Four of these on each spraying drone, 1,000 a year, join an 18 mm leg tube to a 16 mm skid tube, each skid being shared by two legs. The two axes cross at right angles, the leg's end stops 10 mm from the skid's axis and has no holes there, and the skid has a 3.4 mm cross hole at the joint, square to both tubes. A foam sleeve 38 mm in diameter covers each end of the skid and begins 18 mm from the leg's axis. A hard landing brings 155 N down the leg and up to 17 N m of bending from the skid's ends, while in flight the joint carries only the skid's weight; mud and farm chemicals reach it, and the leg must come out for replacement.

Landing pushes the leg into the fitting, so a solid floor carries the push. The sleeve, held shut by its screw, takes the bending, and against pulling out the grip has only the skid's weight to hold. The leg can't turn either, since a second leg holds the same skid. A clamp is therefore enough on the leg, without a cross bolt.

I mill the piece from 6061-T6 and anodise it. The leg's seat is 22 mm deep. Because it is short and holds by grip alone, it is bored only 0.05 mm over the tube, and its slit runs down to the block so that the sleeve can close. One M3 screw through the keel crosses the slit and closes it.

The block round the skid is 24 mm long with a 16.2 mm bore, loose enough to slide along the tube in assembly. A 3.4 mm cross hole takes a bolt through the skid, which places the tee and stops it turning. On each side of the skid 3.4 mm of metal stays, and 1.9 mm between its bore and the leg's end.

The keel reaches 20 mm from the leg's axis. Turned toward the skid's end, it runs 2 mm into the foam sleeve, which begins at 18 mm. I therefore fit each tee with its keel toward the skid's middle, where the tube is bare. The lead-in of the skid's bore is on the keel's side, so it goes first when the tee slides on from the skid's end.

The part in FreeCAD (millimetres):

```python
"""Skid tee. Its keel points to -z, and is fitted toward the skid's middle, clear of the foam sleeve."""

import math

import FreeCAD as App
import Part
from FreeCAD import Vector

CLEAR_M3 = 3.4
LEAD_IN = 0.5
TUBE_PLAY, SKID_PLAY = 0.1, 0.2  # the first is only a default, which TEE_PLAY replaces here; the second is the tee's play on its skid
KEEL_W, KEEL_BLEND = 11, 5.5
SLIT_W, SLIT_SAW, SLIT_PAST = 1.2, 50, 1.5  # the slit runs out on the saw's radius
BOX_W = 52
LEG_D = 18
SKID_D = 16
COLLAR_D, COLLAR_W, COLLAR_KEEL, COLLAR_EAR = 24, 23, 20, -16.5  # the sleeve's diameter and its width over the flats; the keel's reach and the screw's height, from the leg's axis
TEE_HALF, TEE_CORNER, TEE_FLOOR, TEE_MOUTH, TEE_SCREW = 12, 6, 10, 32, 26
TEE_PLAY = 0.05  # the tee's short sleeve holds its leg by grip alone, so its seat is close and its slit runs down to the block


def rod(d, start, end):
    """A cylinder from one point to another."""
    run = Vector(*end) - Vector(*start)
    return Part.makeCylinder(d / 2, run.Length, Vector(*start), run)


def lead_in(d, mouth, inward, size=LEAD_IN, angle=45):
    return Part.makeCone(d / 2 + size, d / 2, size / math.tan(math.radians(angle)), Vector(*mouth), Vector(*inward))


def line(a, b):
    return Part.LineSegment(a, b).toShape()


def arc(a, b, c):
    return Part.Arc(a, b, c).toShape()


def sleeve_section(d, flats, keel):
    """Seen from the mouth, in y and z."""
    r = d / 2
    flat_y = flats / 2
    flat_z = math.sqrt(r**2 - flat_y**2)

    # centre of the blend between the round and the keel
    blend_y = KEEL_W / 2 + KEEL_BLEND
    blend_z = -math.sqrt((r + KEEL_BLEND)**2 - blend_y**2)
    a = math.atan2(-blend_z, blend_y)
    mid = (a + math.asin(flat_z / r)) / 2

    def flank(s):
        """One side, from the top of its flat down to the keel's foot."""
        flat_end = Vector(0, s * flat_y, -flat_z)
        round_end = Vector(0, s * r * math.cos(a), -r * math.sin(a))
        blend_mid = Vector(0, s * (blend_y - KEEL_BLEND * math.cos(a / 2)), blend_z + KEEL_BLEND * math.sin(a / 2))
        blend_end = Vector(0, s * KEEL_W / 2, blend_z)
        return [
            line(Vector(0, s * flat_y, flat_z), flat_end),
            arc(flat_end, Vector(0, s * r * math.cos(mid), -r * math.sin(mid)), round_end),
            arc(round_end, blend_mid, blend_end),
            line(blend_end, Vector(0, s * KEEL_W / 2, -keel)),
        ]

    top = arc(Vector(0, flat_y, flat_z), Vector(0, 0, r), Vector(0, -flat_y, flat_z))
    foot = line(Vector(0, -KEEL_W / 2, -keel), Vector(0, KEEL_W / 2, -keel))
    return Part.Face(Part.Wire([top] + flank(-1) + [foot] + flank(1)[::-1]))


def saw_z(tube):
    """Height of the slitting saw's axis."""
    return -(tube / 2 - SLIT_PAST + SLIT_SAW / 2)


def clamp_features(tube, floor, mouth, slit_end, screws, screw_z, play=TUBE_PLAY):
    """The tube's seat, the slit, and clamp screws that pass the +y ear and are tapped in the other."""
    inward = math.copysign(1, floor - mouth)
    cuts = [
        rod(tube + play, (mouth, 0, 0), (floor, 0, 0)),
        lead_in(tube + play, (mouth, 0, 0), (inward, 0, 0)),
        saw_cut(mouth - inward * SLIT_SAW, slit_end, saw_z(tube)),
    ]
    for x in screws:
        cuts.append(rod(3, (x, 0, screw_z), (x, -KEEL_W, screw_z)))
        cuts.append(rod(CLEAR_M3, (x, 0, screw_z), (x, KEEL_W, screw_z)))
    return cuts


def saw_cut(start, end, z):
    r = SLIT_SAW / 2
    y = -SLIT_W / 2
    low, high = Vector(end, y, z - r), Vector(end, y, z + r)
    far_low, far_high = Vector(start, y, z - r), Vector(start, y, z + r)
    tip = Vector(end + math.copysign(r, end - start), y, z)
    wire = Part.Wire([arc(low, tip, high), line(high, far_high), line(far_high, far_low), line(far_low, low)])
    return Part.Face(wire).extrude(Vector(0, SLIT_W, 0))


def cross_hole(d, x, z=0):
    return rod(d, (x, -BOX_W, z), (x, BOX_W, z))


TEE_SLIT = 24


def leg_collar():
    return sleeve_section(COLLAR_D, COLLAR_W, COLLAR_KEEL)


def tee_side():
    """In x and y: the block round the skid."""
    x, y, r = TEE_HALF, COLLAR_W / 2, TEE_CORNER
    c = r * (1 - math.sqrt(0.5))
    wire = Part.Wire([
        line(Vector(x, -y, 0), Vector(x, y, 0)),
        line(Vector(x, y, 0), Vector(-x + r, y, 0)),
        arc(Vector(-x + r, y, 0), Vector(-x + c, y - c, 0), Vector(-x, y - r, 0)),
        line(Vector(-x, y - r, 0), Vector(-x, -y + r, 0)),
        arc(Vector(-x, -y + r, 0), Vector(-x + c, -y + c, 0), Vector(-x + r, -y, 0)),
        line(Vector(-x + r, -y, 0), Vector(x, -y, 0)),
    ])
    return Part.Face(wire)


block = tee_side().translated(Vector(0, 0, -TEE_HALF)).extrude(Vector(0, 0, 2 * TEE_HALF))
collar = leg_collar().translated(Vector(TEE_HALF, 0, 0)).extrude(Vector(TEE_MOUTH - TEE_HALF, 0, 0))
tee = block.fuse(collar).removeSplitter()

cuts = clamp_features(LEG_D, TEE_FLOOR, TEE_MOUTH, TEE_SLIT, [TEE_SCREW], COLLAR_EAR, TEE_PLAY)
cuts.append(rod(SKID_D + SKID_PLAY, (0, 0, -TEE_HALF), (0, 0, TEE_HALF)))
cuts.append(lead_in(SKID_D + SKID_PLAY, (0, 0, -TEE_HALF), (0, 0, 1)))
cuts.append(cross_hole(CLEAR_M3, 0))
for tool in cuts:
    tee = tee.cut(tool)

result = tee.removeSplitter()
Part.show(result)
```
